A hydraulic cylinder inside an underwater gripper's wrist opens and closes the jaw. This part closes its front end, guides the rod and centres the gripper's palm. Depths are measured into the cylinder from the palm's rear face.

- Cylinder: recess 29.2 mm across and 5 mm deep, then a 26.5 mm bore to 49.5 mm. An oil port, 3.5 mm wide, is centred at 48.5 mm and must stay open.
- Rod: 13.94 mm, sliding 20 mm.
- The piston's collar, 18.9 mm across, must stop at a depth of 46 mm.
- Palm: 20 mm bore, 18 mm long, with a 0.5 mm chamfer at the rear. It is bolted to the cylinder's end.
- Oil at up to 160 bar inside, sea water outside. The piston, 25 mm across, can drive against its stop at full pressure.
- Seals in stock: O-rings 22 × 2.5 and 14 × 2.5 mm, PTFE back-up rings 1.4 mm thick.
- Ten a year.

A stainless rod slides here in oil and sea water, so the gland is phosphor bronze and acts as its own bearing. It is turned from bar.

The hardest load comes at the end of the stroke: 491 mm² × 16 MPa = 7.9 kN. The collar meets the inner face over about 105 mm², which gives 75 MPa. A flange, 29 × 5 mm, passes the force to the palm at 25 MPa. The palm's bolts hold it, so the gland needs no thread of its own.

The 14 mm bore stands 0.03 mm off the rod. The rod's O-ring lies in a closed inner groove, with a back-up ring on the side toward the jaw, where the oil pushes it. The outer O-ring sits 39 mm deep, close to the pressure. Both are squeezed by about 19 %.

A nose, 19.96 mm across and 4 mm long, centres the palm on the rod's own axis.

The model, in build123d:

```python
"""Jaw gland. The palm's rear face lies on z = 285 and z rises toward the jaw, so a depth is 285 - z."""

import math
from build123d import *

LEAD_IN = 0.5
TIGHT = 0.02
PALM_Z = 285
RING_GROOVE = 3.3
BACK_UP_T = 1.4
ROD_BACKS = (1,)
ROD_RING_Z = 274
JAW_ROD = 14
GLAND_D = 26.5
GLAND_Z, GLAND_FLANGE, GLAND_NOSE = 239, (29, 5), (20, 4)  # the gland holds the rod's seal, 0.03 off the rod, and its nose centres the palm


def shape(corners):
    """A flat face through corners (u, v) or (u, v, radius)."""
    points, edges, ends = [Vector(*c[:2]) for c in corners], [], []
    for k, p in enumerate(points):
        r = corners[k][2] if len(corners[k]) > 2 else 0
        a, b = (points[k - 1] - p).normalized(), (points[(k + 1) % len(points)] - p).normalized()
        half = math.radians(a.get_angle(b)) / 2
        ends.append((p + a * (r / math.tan(half)), p + b * (r / math.tan(half))))
        if r:
            edges.append(Edge.make_three_point_arc(ends[k][0], p + (a + b).normalized() * (r / math.sin(half) - r), ends[k][1]))
    edges += [Edge.make_line(ends[k - 1][1], ends[k][0]) for k in range(len(ends))]
    face = Face(Wire(edges))
    return face if face.normal_at().Z > 0 else -face


def turned(profile):
    """Revolves (radius, z) about z."""
    revolve(Plane.XZ * shape(profile), Axis.Z)


def groove(r, floor, z, width):
    """Profile points of an outside groove, in the direction of rising z."""
    return [(r, z - width / 2), (floor, z - width / 2), (floor, z + width / 2), (r, z + width / 2)]


def backed_groove(z, backs):
    """Middle and width of the groove for an O-ring at z with its back-up rings."""
    return z + sum(backs) * BACK_UP_T / 2, RING_GROOVE + len(backs) * BACK_UP_T


r, rod, flange, seat_z = GLAND_D / 2 - 0.03, JAW_ROD / 2, GLAND_FLANGE[0] / 2, PALM_Z - GLAND_FLANGE[1]
nose, end = (GLAND_NOSE[0] - 2 * TIGHT) / 2, PALM_Z + GLAND_NOSE[1]
with BuildPart() as gland:
    turned([(rod + LEAD_IN, GLAND_Z), (r - 0.6, GLAND_Z), (r, GLAND_Z + 1), *groove(r, r - 2, GLAND_Z + 7, RING_GROOVE), (r, seat_z), (flange, seat_z),
            (flange, PALM_Z), (nose, PALM_Z), (nose, end - LEAD_IN), (nose - LEAD_IN, end), (rod, end),
            *groove(rod, rod + 2, *backed_groove(ROD_RING_Z, ROD_BACKS))[::-1], (rod, GLAND_Z + LEAD_IN)])

result = gland.part
```
